- Passes torque from the first to the second planetary stage in a small gear drive, and keeps the two stages' carriers in line.
- Datum: the output face of the first carrier, z = 0.
- First carrier: 2 mm thick, behind the datum, with a 3 mm through-bore. This part must turn with it.
- Three planets: 17 teeth, module 0.4, 20°, profile shift −0.3, on a radius of 5.4 mm, from z = 0.1 to 2.6.
- Second carrier: a 2 mm bore from z = 2.7 to 4.7, turning 5.4 times slower. Another part begins at z = 4.8.
- Torque: 38 mN m continuous, 68 mN m peak, both ways, at up to 1500 rpm.
- Lithium grease.
- 500 a year.

A radius of 5.4 mm at module 0.4 means 27 teeth in all, so the sun has 10. So few would be undercut; a shift of +0.3 thickens their roots and matches the planets' −0.3, which keeps the centre distance.

The peak load is small: 68 N mm / 2 mm / 3 planets = 11 N per tooth. Tempered 42CrMo4 takes that without hardening, so nothing distorts after cutting.

The part is one stepped pin. A stub of 3.03 mm is pressed into the first carrier; the teeth are 2.5 mm long; a 1.96 mm pilot runs in the second carrier's bore and ends at z = 4.5, clear of what follows.

Both ends are thinner than the tooth roots, which measure 3.24 mm across. The hob can therefore run out freely at either side, and the teeth keep their full depth over the whole width.

The part in build123d (millimetres):

```python
"""Sun."""

import math
from build123d import *

def polar(r, angle, about=(0, 0)):
    return about[0] + r * math.cos(math.radians(angle)), about[1] + r * math.sin(math.radians(angle))


RUN = 0.04
PRESS = 0.03
BACKLASH = 0.04
SHIFT = 0.3
PLANET_MODULE = 0.4
SUN_Z = 10
GEAR_W = 2.5
CARRIER_T = 2
SUN_STUB = 3
SUN_PILOT = 2


def strokes(corners):
    """The closed outline through corners (x, y, radius or -chamfer), as lines (from, to) and arcs (from, through, to)."""
    pieces, spots = [], [Vector(c[:2]) for c in corners]
    for k, corner in enumerate(corners):
        here, size = spots[k], corner[2] if len(corner) > 2 else 0
        a, b = (spots[k - 1] - here).normalized(), (spots[(k + 1) % len(spots)] - here).normalized()
        half = math.acos(max(-1, min(1, a.dot(b)))) / 2
        back = size / math.tan(half) if size > 0 else -size
        crown = [here + (a + b).normalized() * (size / math.sin(half) - size)] if size > 0 else []
        pieces.append([here + a * back, *crown, here + b * back])
    path = [s for piece, after in zip(pieces, pieces[1:] + pieces[:1]) for s in (piece, [piece[-1], after[0]])]
    return [[(p.X, p.Y) for p in s] for s in path if (s[0] - s[-1]).length > 1e-6]


def outline(corners, plane=Plane.XY):
    with BuildSketch(plane) as sketch:
        with BuildLine():
            for stroke in strokes(corners):
                (ThreePointArc if len(stroke) == 3 else Line)(*stroke)
        make_face()
    return sketch.sketch


def half_section(profile):
    """The sketch to revolve about z, from corners (diameter, z, radius or -chamfer)."""
    return outline([(d / 2, *rest) for d, *rest in profile], Plane.XZ)


def teeth(module, count, shift=0, z=0, tip=1, root=1.25, backlash=BACKLASH):
    """A wheel of 20 degree involute teeth, one of them on +x."""
    pitch, alpha = module * count / 2, math.radians(20)
    base, top, foot = pitch * math.cos(alpha), pitch + module * (tip + shift), pitch - module * (root - shift)
    involute = lambda a: math.tan(a) - a
    thick = (module * (math.pi / 2 + 2 * shift * math.tan(alpha)) - backlash) / (2 * pitch) + involute(alpha)
    half = lambda r: math.degrees(thick - involute(math.acos(min(1, base / r))))
    start = max(base, foot)
    flank = (start, (start + top) / 2, top)
    with BuildSketch(Plane.XY.offset(z)) as sketch:
        with BuildLine():
            for middle in (360 * k / count for k in range(count)):
                for side in (-1, 1):
                    ThreePointArc(*(polar(r, middle + side * half(r)) for r in flank))
                    if foot < base:
                        Line(polar(foot, middle + side * half(base)), polar(base, middle + side * half(base)))
                ThreePointArc(*(polar(top, middle + side * half(top)) for side in (-1, 0, 1)))
                ThreePointArc(*(polar(foot, middle + 180 / count + side * (180 / count - half(start))) for side in (-1, 0, 1)))
        make_face()
    return sketch.sketch


tip_of = lambda module, count, shift: module * (count + 2 + 2 * shift)
SUN_TIP = tip_of(PLANET_MODULE, SUN_Z, SHIFT)
SUN = [(0, -CARRIER_T), (SUN_STUB + PRESS, -CARRIER_T, -0.2), (SUN_STUB + PRESS, 0), (SUN_TIP, 0), (SUN_TIP, GEAR_W), (SUN_PILOT - RUN, GEAR_W), (SUN_PILOT - RUN, GEAR_W + CARRIER_T, -0.2), (0, GEAR_W + CARRIER_T)]

with BuildPart() as sun:
    revolve(half_section(SUN), Axis.Z)
    with BuildSketch():
        Circle(SUN_TIP)
        add(teeth(PLANET_MODULE, SUN_Z, SHIFT, tip=1.1), mode=Mode.SUBTRACT)
    extrude(amount=GEAR_W, mode=Mode.SUBTRACT)

result = sun.part
```
